Design the shaft that carries and drives one wheel of an indoor robot. With z = 0 on the chassis side plate and z outward, it enters a reducer's 20 mm keyed bore from z = −38 to −3, runs in two 20 × 42 × 12 mm ball bearings at z = 2 to 14 and 29 to 41, passes through a 20 mm spacer sleeve from 41 to 58, and drives a 20 mm aluminium hub from 58 to 98; both keys are 6 × 6 × 25 mm, and the hub has to be clamped against sleeve and bearing. The wheel puts 990 N on it at z = 86.5 and up to 30 N·m of torque, and 40 shafts are needed a year.

The load turns relative to the shaft, so bending is what counts. At the outer bearing's middle it is 990 × 51.5 = 51 N·m, or 65 MPa on 20 mm; 30 N·m adds 19 MPa in shear. C45 carries that with room for shocks, and turns and mills well.

The bearing seats are 20.01 mm for a press fit. The ends are 19.96 mm, so that reducer, sleeve and hub slide on. A 25 mm collar from z = 14 to 29 parts the bearings, and each is pressed on from its own end.

The shaft ends at z = 97, 1 mm inside the hub. A washer under an M8 end screw therefore bears on the hub, and clamps it through sleeve and bearing to the collar. The thread is 20 mm deep and runs under the outer keyseat, where 2.5 mm of steel remains.

Both keyseats are on the same side and can be milled in one set-up. The shaft is blackened.

CAD program (FreeCAD, mm):

```python
"""Wheel shaft."""

import FreeCAD as App
import Part
from FreeCAD import Vector

DOWN = Vector(0, 0, -1)
PITCH = {3: 0.5, 4: 0.7, 5: 0.8, 6: 1.0, 8: 1.25}
LEAD_IN = 0.5
WHEEL_SHAFT = [(19.96, -36, 0), (20.01, 1, 14), (25, 14, 29), (20.01, 29, 41), (19.96, 42, 97)]
KEY_Z = (-20, 78)
KEY_WIDTH = 6
KEY_LENGTH = 25
KEY_FLOOR = 6.5


def spun(profile):
    """Revolves (radius, z) corners about Z."""
    points = [Vector(r, 0, z) for r, z in profile]
    section = Part.Face(Part.makePolygon(points + points[:1]))
    return section.revolve(Vector(0, 0, 0), Vector(0, 0, 1), 360)


def contour(steps):
    """(radius, z) along stepped diameters, with a lead-in chamfer on every exposed corner."""
    points = []
    for k, (d, start, end) in enumerate(steps):
        for z, way, other in ((start, 1, k - 1), (end, -1, k + 1)):
            exposed = not 0 <= other < len(steps) or d - steps[other][0] > 3 * LEAD_IN
            points += [(d / 2 - LEAD_IN, z), (d / 2, z + way * LEAD_IN)][::way] if exposed else [(d / 2, z)]
    return points


def turned(outside):
    return spun(contour(outside) + [(0, outside[-1][2]), (0, outside[0][1])])


def tap_drill_depth(size, depth):
    return depth + 3 * PITCH[size]


def tapped(size, depth, start, way):
    """A blind thread, with its tap drill's run-out and point."""
    core, deep = size - PITCH[size], tap_drill_depth(size, depth)
    thread = Part.makeCylinder(size / 2, depth, start, way)
    drill = Part.makeCylinder(core / 2, deep, start, way)
    point = Part.makeCone(core / 2, 0, 0.3 * core, start + way * deep, way)
    return thread.fuse([drill, point])


def keyseat(z, length, floor=KEY_FLOOR):
    r = KEY_WIDTH / 2
    low, high = z - length / 2 + r, z + length / 2 - r
    outline = Part.Wire([
        Part.LineSegment(Vector(floor, r, low), Vector(floor, r, high)).toShape(),
        Part.Arc(Vector(floor, r, high), Vector(floor, 0, high + r), Vector(floor, -r, high)).toShape(),
        Part.LineSegment(Vector(floor, -r, high), Vector(floor, -r, low)).toShape(),
        Part.Arc(Vector(floor, -r, low), Vector(floor, 0, low - r), Vector(floor, r, low)).toShape(),
    ])
    return Part.Face(outline).extrude(Vector(KEY_WIDTH, 0, 0))


SHAFT_THREAD = 20

shaft = turned(WHEEL_SHAFT)
shaft = shaft.cut(tapped(8, SHAFT_THREAD, Vector(0, 0, WHEEL_SHAFT[-1][2]), DOWN))
for z in KEY_Z:
    shaft = shaft.cut(keyseat(z, KEY_LENGTH, KEY_FLOOR))

result = shaft.removeSplitter()
Part.show(result)
```
